The front half of a hand-tilted camera head on a toy drone holds the camera and forms half of the head's two trunnions. From the middle of the tilt axis, with x along it and z toward the view, it meets the back half at z 0 and turns in 5.2 mm bearings whose inner faces are at x ±12.3 and whose bores end at x ±17.3; the camera's four-core lead must leave along the axis at the +x end. In the −x bearing the first 1.7 mm is a 7 mm seat for a 5 x 1.2 mm O-ring, which grips the trunnion and holds the head at its tilt. The camera is 8 mm square and 3.5 mm deep, with a 5.6 mm lens that stands out 1.2 mm at x −5, and on the front sit a bright frame, 22.2 x 17.1 mm outside, 1.8 mm wide and 0.3 mm thick, and a thin cover film over it. Yearly need: 60,000.

Splitting the head on its tilt axis lets each half carry half a trunnion with no undercut, so this half is a plain two-plate ABS moulding with 1.0 mm walls.

The trunnions are 5 mm across and end at x −16 and +15.5. The +x one is bored 3 mm for the lead. Collars of 8.4 mm reach x ±12.2 and centre the head with 0.1 mm on each side.

The front wall lies at z 7.5 to 8.5. Behind it three short ribs place the camera with 0.1 mm of clearance, and a 5.8 mm hole passes the lens. In front a 0.3 mm raised pad fits inside the bright frame, centres it, and supports the film flush with it.

Two 3.2 mm posts at x 2 reach 2 mm past the split into the back half. They line the halves up and take 1.4 mm thread-forming screws from behind. The sides taper by 3.5° toward the frame.

CAD program (build123d, mm):

```python
"""Head front. z toward the view, y up."""

import math
from build123d import *

WALL = 1.0
DRAFT = 1.0
RIB_DRAFT = 0.5
SMALL = dict(d=1.4, length=5, head=2.7, high=1.15, pilot=1.1, clear=1.6, recess=3.0, boss=3.2)  # thread-forming screw 1.4 x 5
CHEEK_X = (12.3, 16.5)
TRUNNION_D, TRUNNION_BORE, TRUNNION_XS, TRUNNION_COLLAR = 5, 3, (-16, 15.5), 8.4  # both stay in their bearings when these spread; the lead turns beyond the +x one
HEAD_W, HEAD_H, HEAD_R, HEAD_BULGE = 22.2, 17.1, 3.0, (0.8, 0.85)  # over the bright rim; the sides and the top bow out
HEAD_SWELL, HEAD_TAPER = 0.55, 3.5  # the head is so much fuller at the axis, and tapers to the rim
HEAD_FRONT, HEAD_BACK, HEAD_EDGE = 8.5, 11, 2.5
HEAD_POST = 2  # the front half's posts reach so far into the back
BEZEL_FRAME, BEZEL_T = 1.8, 0.3  # its whole width, and its strip
FACE_WALL, FACE_Z = HEAD_FRONT - WALL, HEAD_FRONT + BEZEL_T
LENS_X = -5
LENS_D = 5.8
HEAD_SCREWS = [(2, 4.2), (2, -4.2)]
SENSOR = (8, 3.5)  # camera module's square body and its depth


def prism(plan, z0, z1, angle=DRAFT):
    """The plan at z0, drawn up or down to z1 and narrowing by the draft."""
    way = Vector(0, 0, math.copysign(1, z1 - z0))
    solid = Solid.extrude(plan.faces()[0].moved(Pos(0, 0, z0)), (0, 0, z1 - z0))
    sides = [f for f in solid.faces() if abs(f.normal_at().Z) < 0.5]
    return solid.draft(sides, Plane((0, 0, z0), z_dir=way), angle) if angle else solid


def pin(x, y, d, root, tip, angle=RIB_DRAFT):
    """A round post or core pin, d across at its tip."""
    high = abs(tip - root)
    place = Plane((x, y, root), x_dir=(1, 0, 0), z_dir=(0, 0, tip - root))
    return Solid.make_cone(d / 2 + high * math.tan(math.radians(angle)), d / 2, high, place) if angle else Solid.make_cylinder(d / 2, high, place)


def lead_in(x, y, d, z, way, size=0.3):
    """The chamfer at the mouth of a hole that runs from z along way."""
    return Solid.make_cone(d / 2 + size + 0.1, d / 2 - 0.1, size + 0.2, Plane((x, y, z - 0.1 * way), x_dir=(1, 0, 0), z_dir=(0, 0, way)))


def pilot(x, y, screw, z, depth):
    """The hole in which a screw forms its thread, from its chamfered mouth at z."""
    r, way, taper = screw["pilot"] / 2, math.copysign(1, depth), abs(depth) / 2 * math.tan(math.radians(RIB_DRAFT))
    return turned([(0, z - 0.1 * way), (r + 0.35, z - 0.1 * way), (r + taper, z + 0.25 * way), (r - taper, z + depth), (0, z + depth)]).moved(Pos(x, y))


def turned(profile, arc=360):
    """A profile (r, z) revolved about z."""
    return Solid.revolve(Face(Wire.make_polygon([(r, 0, z) for r, z in profile])), arc, Axis.Z)


def head_plan(inset):
    with BuildSketch() as plan:
        w, h = HEAD_W / 2 - inset, HEAD_H / 2 - inset
        x, y = w - HEAD_BULGE[0], h - HEAD_BULGE[1]
        with BuildLine():
            for s in (1, -1):
                ThreePointArc((s * x, -y), (s * w, 0), (s * x, y))
                ThreePointArc((-x, s * y), (0, s * h), (x, s * y))
        make_face()
        fillet(plan.vertices(), HEAD_R - inset)
    return plan.sketch


def head_bore():
    return pin(0, 0, TRUNNION_BORE, HEAD_W / 2 - 2 * WALL, TRUNNION_XS[1] + 0.5, 0).rotate(Axis.Y, 90)


def head_skin(inset, way):
    """The head ahead of the tilt axis (way 1) or behind it, from the split at z = 0."""
    if way > 0:
        return prism(head_plan(inset - HEAD_SWELL), 0, HEAD_FRONT - inset, HEAD_TAPER)
    solid = prism(head_plan(inset - HEAD_SWELL), 0, HEAD_BACK - inset)
    return solid.fillet(HEAD_EDGE - inset, solid.faces().sort_by(Axis.Z)[-1].edges())


def head_half(way):
    """Half of the head with half of each trunnion and thrust collar; the +x trunnion is bored for the lead."""
    end = CHEEK_X[0] - 0.1
    with BuildPart() as half:
        add([head_skin(0, way), pin(0, 0, TRUNNION_COLLAR, -end, end, 0).rotate(Axis.Y, 90)])
        (x0, x1), r, edge = TRUNNION_XS, TRUNNION_D / 2, 0.3
        add(turned([(0, x0), (r - edge, x0), (r, x0 + edge), (r, x1 - edge), (r - edge, x1), (0, x1)]).rotate(Axis.Y, 90))
        split(bisect_by=Plane.XY)
        add([head_skin(WALL, way), head_bore()], mode=Mode.SUBTRACT)
    return half.part


with BuildPart() as front:
    add(head_half(1))
    add(prism(head_plan(BEZEL_FRAME + 0.1), HEAD_FRONT, FACE_Z, 0))  # it centres the bezel and backs the faceplate
    # pocket for the camera
    with BuildSketch(Plane.XY.offset(FACE_WALL)):
        with Locations((LENS_X + SENSOR[0] / 2 + 0.65, 0)):
            Rectangle(1.1, 4)
        with Locations(*[(LENS_X, s * (SENSOR[0] / 2 + 0.65)) for s in (1, -1)]):
            Rectangle(4, 1.1)
    extrude(amount=-2.4)
    add([pin(LENS_X, 0, LENS_D, FACE_WALL - 1, FACE_Z + 1, 0), lead_in(LENS_X, 0, LENS_D, FACE_WALL, 1)], mode=Mode.SUBTRACT)
    for x, y in HEAD_SCREWS:
        add(pin(x, y, SMALL["boss"], FACE_WALL + WALL / 2, -HEAD_POST))
        add(pilot(x, y, SMALL, -HEAD_POST, 6.5), mode=Mode.SUBTRACT)

result = front.part
```
